- Job: carries the left side of a 22 kg circuit breaker on the switchboard's rail, and is its earth point.
- Datum: x left from the breaker's middle, y rearward from its front face, z up from the rail; mm.
- Body: flat flank at x = 105.5, from y = 90 to 186, up to z = 310. M6 threads at (y, z) = (118, 28), (158, 28); M5 at (97, 282), (179.5, 282).
- Rail: M6 bolts at x = 118.5, y = 62 and 162; M6 earth lug at y = 137.
- An internal earth strap comes to the inner face with an M4 screw at (76.5, 104).
- A cover fills the space ahead of y = 90 above z = 185.
- Live terminals reach x = 95 and start at y = 189.5, between z = 65 and 215. Keep 14 mm of air.
- Load: half the weight, and half of a 200 N forward pull at z = 200.
- Indoors; 4,000 a year.

The plate must join a vertical flank to a horizontal rail and conduct to earth, so one bent piece of steel does both without a joint. It is S235, 2.5 mm thick, laser-cut, bent once and zinc-plated.

The pull tips the breaker with 200 x 0.2 = 40 N m. Over 100 mm between bolts and two feet, that lifts each rear bolt with 200 N. At 11.75 mm from the plate's middle, over some 40 mm of foot, this gives about 56 MPa.

The foot runs from y = 43 to 202 to take both bolts and the lug. Ahead of the body the plate slopes down from z = 130 to 82: it clears the cover, and still holds the strap's tapped hole. Between z = 54 and 235 the rear edge steps forward to y = 178, which leaves about 19 mm round the body's edge to the terminals. Above that it returns to y = 187 to hold the rear M5 screw.

The model, in build123d:

```python
"""Left side plate. Here x runs to the right from the breaker's middle, so the finished plate lies at negative x; y and z are the brief's."""

from build123d import *

CUT, ADD = Mode.SUBTRACT, Mode.ADD
SIDES = (-1, 1)
BODY_HALF = 105.5
BODY_FRONT = 90
BACK = 186
SIDE_SCREWS = {6: [(118, 28), (158, 28)], 5: [(97, 282), (179.5, 282)]}  # by thread
PLATE_T, PLATE_FRONT, PLATE_KNEE, PLATE_WAIST, PLATE_TOP = 2.5, 43, 82, 130, 307.5
PLATE_RELIEF, RELIEF_TOP = 178, 235  # the rear edge keeps 19 from the live terminals, round the body's edge
FOOT_HALF, FOOT_REAR, FOOT_HEEL = 127, 202, 30
FOOT_HOLE, FOOT_HOLE_X, FOOT_HOLE_Y, EARTH_HOLE_Y = 7, 118.5, (62, 162), 137  # for M6
STRAP_Z = 104
STRAP_Y = 76.5


def turned(v, angle):
    return Vector(v).rotate(Axis.Z, angle)


def outline(*corners):
    """A face through corners (x, y); a corner (x, y, r) is rounded."""
    corners = [(c.X, c.Y) if isinstance(c, Vector) else c for c in corners]
    if sum(a[0] * b[1] - a[1] * b[0] for a, b in zip(corners, corners[1:] + corners[:1])) < 0:
        corners.reverse()
    with BuildSketch() as sketch:
        Polygon(*[c[:2] for c in corners], align=None)
        for x, y, r in (c for c in corners if len(c) == 3 and c[2]):
            fillet(sketch.vertices().sort_by_distance((x, y, 0))[0], r)
    return sketch.face()


def disc(at, d):
    return Pos(Vector(at)) * Face(Wire.make_circle(d / 2))


def rounded(v, r):
    return v.X, v.Y, r


def prism(plane, faces, depth, draft=0, mode=ADD):
    """In a part: extrudes faces from a plane; with draft they narrow on the way."""
    faces = [plane * f for f in (faces if isinstance(faces, list) else faces.faces())]
    way = plane.z_dir * (1 if depth > 0 else -1)
    return extrude([f if f.normal_at().dot(way) > 0 else -f for f in faces], abs(depth), taper=draft, mode=mode)


def along_x(faces, x0, x1, draft=0, mode=ADD):
    """Faces in (y, z)."""
    return prism(Plane.YZ.offset(x0), faces, x1 - x0, draft, mode)


def along_y(faces, y0, y1, draft=0, mode=ADD):
    """Faces in (x, z)."""
    return prism(Plane.XZ.offset(-y0), faces, y0 - y1, draft, mode)


def along_z(faces, z0, z1, draft=0, mode=ADD):
    """Faces in (x, y)."""
    return prism(Plane.XY.offset(z0), faces, z1 - z0, draft, mode)


def bent(t, *corners, r=None):
    """The section of a bent sheet: its middle line runs through the corners, each a right angle with the inside radius r."""
    r, points = t if r is None else r, [Vector(c) for c in corners]
    lefts = [turned((b - a).normalized(), 90) * (t / 2) for a, b in zip(points, points[1:])]
    faces = [[rounded(points[0] + lefts[0] * s, 0), *[rounded(p + (a + b) * s, r if a.cross(b).Z * s > 0 else r + t) for p, a, b in zip(points[1:], lefts, lefts[1:])], rounded(points[-1] + lefts[-1] * s, 0)] for s in SIDES]
    return outline(*faces[0], *reversed(faces[1]))


hand = -1

outside, front, rear = BODY_HALF + PLATE_T, BODY_FRONT + 0.5, BACK + 1
with BuildPart() as plate:
    along_y(bent(PLATE_T, (outside - PLATE_T / 2, PLATE_TOP), (outside - PLATE_T / 2, PLATE_T / 2), (FOOT_HALF, PLATE_T / 2)), PLATE_FRONT, FOOT_REAR)
    relief = [(PLATE_RELIEF, FOOT_HEEL + FOOT_REAR - PLATE_RELIEF, 5), (PLATE_RELIEF, RELIEF_TOP, 5), (rear, RELIEF_TOP + rear - PLATE_RELIEF, 5)]
    head = [(rear, PLATE_TOP, 3), (front, PLATE_TOP, 3), (front, PLATE_WAIST, 5), (PLATE_FRONT, PLATE_KNEE, 2)]
    along_x(outline((PLATE_FRONT, 0), (FOOT_REAR, 0), (FOOT_REAR, FOOT_HEEL, 5), *relief, *head), BODY_HALF, FOOT_HALF, mode=Mode.INTERSECT)
    fillet(plate.edges().filter_by(Axis.Z).group_by(Axis.X)[-1], 3)
    along_z([disc((FOOT_HOLE_X, y), FOOT_HOLE) for y in FOOT_HOLE_Y + (EARTH_HOLE_Y,) * (hand < 0)], 0, PLATE_T, mode=CUT)
    along_x([disc(p, 1.1 * d) for d, places in SIDE_SCREWS.items() for p in places], BODY_HALF, outside, mode=CUT)
    along_x(disc((STRAP_Y, STRAP_Z), 4), BODY_HALF, outside, mode=CUT)
    if hand < 0:
        mirror(about=Plane.YZ, mode=Mode.REPLACE)

result = plate.part
```
